A survey drone's fuselage ends at the front in two formed plastic half shells, 1.5 mm thick. They stop short of the tip, and this part closes the hole and holds the pitot tube.

- Datum: the theoretical tip, on the fuselage axis.
- The shells' front edge is 6 mm behind it. The opening there measures 56.8 mm outside, 22.6 above the axis and 18.5 below; inside it is about 49 × 35 mm.
- Outside shape at a distance s from the tip: half width 11.6√s, height 9.2√s, depth 7.6√s, a slightly squared ellipse. The shells go on flaring the same way.
- Pitot: 6 mm steel tube on the axis, standing 20 mm ahead of the tip. Its hose barb starts 22 mm behind the tip and must stay free.
- Loads: knocks in handling. Sun and dust.
- 120 a year.

The outside is curved both ways and only 54 mm across, so I print it solid in resin and paint it; at 120 a year no mould pays.

The visible part follows the fuselage line to 5.35 mm behind the tip. At the sides the surface meets the joint at only about 23°, which would leave a feather edge, so the last 0.5 mm runs straight back as a small land. This leaves a groove 0.65 mm deep and 1 to 1.6 mm wide round the joint, which is filled flush before painting.

Behind the joint a plug of about 47 × 34 mm reaches 12 mm into the shells. It centres the cap to within 0.8 mm. Its sides are straight while the shells flare, so it slides in from the front, but the gap round it grows from under 1 mm at their edge to between 14 and 23 mm at its end, far too much for glue to fill. What holds the cap and ties both halves together is the glue on their front edge, a ring about 2 mm wide, and a bead of thickened epoxy 3 mm deep round the plug, laid inside that edge before the cap goes in.

The bore is 6.15 mm for the 6 mm pitot. It runs through the whole cap, so the tube is bonded over about 17 mm and its barb stands clear behind.

CAD program (build123d, mm):

```python
"""Nose cap."""

import math
from bisect import bisect
from itertools import accumulate
from build123d import *

SIDES = (1, -1)  # left, right
BOND = 0.15  # glue line
HULL_WALL = 1.5
HULL_FULL = 2.3
HULL_ROWS = [(0, 0, 0, 0), (15, 45, 36, 29), (50, 83, 68, 51), (120, 121, 103, 74), (250, 154, 135, 96), (400, 170, 145, 113),
             (550, 174, 140, 130), (750, 169, 122, 146), (950, 147, 99, 137), (1150, 113, 80, 106), (1262, 95, 69, 86)]
NOSE_CUT = 6  # the tip is a separate cap, as a sheet will not draw into it
PITOT_D = 6


def rod(d, a, b):
    a, b = Vector(a), Vector(b)
    return Solid.make_cylinder(d / 2, (b - a).length, Plane(a, z_dir=b - a))


def faired(knots, rows, t):
    """The row at t, on curves that pass through the given rows and never overshoot them."""
    rates = [[(v - u) / (q - p) for u, v in zip(a, b)] for a, b, p, q in zip(rows, rows[1:], knots, knots[1:])]
    slopes = [rates[0], *([2 * p * q / (p + q) if p * q > 0 else 0 for p, q in zip(a, b)] for a, b in zip(rates, rates[1:])), rates[-1]]
    k = min(max(bisect(knots, t) - 1, 0), len(knots) - 2)
    h = knots[k + 1] - knots[k]
    t = (t - knots[k]) / h
    return [(1 + 2 * t) * (1 - t) ** 2 * a + t * (1 - t) ** 2 * h * p + t * t * (3 - 2 * t) * b + t * t * (t - 1) * h * q for a, b, p, q in zip(rows[k], rows[k + 1], slopes[k], slopes[k + 1])]


def arch(y, half, high, full, foot=0.0, draft=0):
    """Half a section across y, from one side over the crown to the other; full is 2 for an ellipse and more for a squarer one."""
    turns = [k * math.pi / 200 for k in range(201)]
    rise, lean = [abs(math.sin(t)) ** (2 / full) if 0 < k < 200 else 0 for k, t in enumerate(turns)], abs(high) * math.tan(math.radians(draft))
    fine = [Vector((half - lean * r) * math.copysign(abs(math.cos(t)) ** (2 / full), math.cos(t)), y, foot + (high - foot) * r) for t, r in zip(turns, rise)]
    run = [0, *accumulate((b - a).length for a, b in zip(fine, fine[1:]))]
    spots = [(bisect(run, s := run[-1] * k / 12) - 1, s) for k in range(1, 12)]
    points = [fine[0], *(fine[i] + (fine[i + 1] - fine[i]) * ((s - run[i]) / (run[i + 1] - run[i])) for i, s in spots), fine[-1]]
    return Edge.make_spline(points, [Vector(-lean, 0, way * high).normalized() * (run[-1] / 12) for way in SIDES], parameters=list(range(13)), scale=False)


def ring(y, half, top, bottom, full, full_below=None):
    return Wire([arch(y, half, top, full), arch(y, half, -bottom, full_below or full)])


def hull_row(s, inset=0.0):
    """Half width, height and depth at a station, so far inside the skin."""
    row = lambda s: faired([math.sqrt(r[0]) for r in HULL_ROWS], [r[1:] for r in HULL_ROWS], math.sqrt(s))
    return [v - inset * math.hypot(1, (b - a) / 0.2) for v, a, b in zip(row(s), row(s - 0.1), row(s + 0.1))]


joint, land = NOSE_CUT - BOND, 0.5
with BuildPart() as part:
    add(Solid.make_loft([ring(s, *hull_row(s), HULL_FULL) for s in (0.4, 1.2, 2.4, 4, joint - land)]))
    extrude(Face(ring(joint - land, *hull_row(joint - land), HULL_FULL)), land, dir=(0, 1, 0))
    extrude(Face(ring(joint, *hull_row(NOSE_CUT, HULL_WALL + 2 * BOND), HULL_FULL)), 12, dir=(0, 1, 0))
    add(rod(PITOT_D + BOND, (0, -1, 0), (0, 30, 0)), mode=Mode.SUBTRACT)

result = part.part
```
